An opening in the outer face of a robot's hip cover has to be closed for good. Centred on the opening, it measures 12.4 × 40.4 mm with corners of radius 3, through a wall 2.2 mm thick. The face round it is flat, except at its top 3 mm, where the cover rounds over and drops by about 1 mm. The same part must fit the right and the left cover, so 100 are needed a year. It carries no load, but sleeves brush over it and it is wiped with disinfectant. Behind the wall there is room for 5 mm.

A plain plug suits the job, glued in. It measures 11.8 × 39.8 mm with corners of radius 2.7, which leaves 0.3 mm all round for paint and glue. The printed plug and opening can each be out by 0.2 mm, which takes 0.4 mm from this play of 0.6 mm and still leaves 0.1 mm a side. A plug of 12.2 × 40.2 mm would be too tight: its play is only 0.2 mm. At 3.5 mm below the cover's face it reaches past the 2.2 mm wall, so the glue has the wall's full thickness to hold on.

The plug stands 0.6 mm proud with a 0.6 mm chamfer round it. On the flat face a small error in depth then does not show as a step, and cloth slides over the edge. At the opening's top end this fails: the cover drops away there, so about 1 mm of upright edge stands bare below the chamfer and catches sleeves. No plug that is the same at both ends cures that without a groove about 1 mm deep at the bottom end, so the hip cover's designer is asked to move the opening 5 mm down and 2 mm forward on both covers, wholly onto the flat. This must be done before the covers are made. The plug is drawn for that place: in the opening where it is now, its top end still catches sleeves. A shallow recess 1.2 mm deep marks its face.

The shape is the same end for end and side for side, so one part serves both hips. It is printed in PA12 and painted.

CAD program (OpenSCAD, mm):

```openscad
// Hip hatch.

$fn = 96;
eps = 0.01;

// 0.3 inside the opening all round, for print errors, paint and glue
half_w = 5.9;
half_h = 19.9;

corner_r = 2.7;
bottom = -3.5;
top = 0.6;
edge_chamfer = 0.6;

pocket_half_w = half_w - 2.5;
pocket_half_h = half_h - 3;
pocket_r = 1.5;
pocket_floor = -0.6;

module oblong(half_x, half_y, r) {
    offset(r = r)
        square([2 * (half_x - r), 2 * (half_y - r)], center = true);
}

module plug() {
    hull()
        for (x = [-1, 1], y = [-1, 1])
            translate([x * (half_w - corner_r), y * (half_h - corner_r), 0]) {
                translate([0, 0, bottom])
                    cylinder(r = corner_r, h = top - edge_chamfer - bottom);
                translate([0, 0, top - edge_chamfer])
                    cylinder(r1 = corner_r, r2 = corner_r - edge_chamfer, h = edge_chamfer);
            }
}

difference() {
    plug();
    translate([0, 0, pocket_floor])
        linear_extrude(height = top - pocket_floor + eps)
            oblong(pocket_half_w, pocket_half_h, pocket_r);
}
```
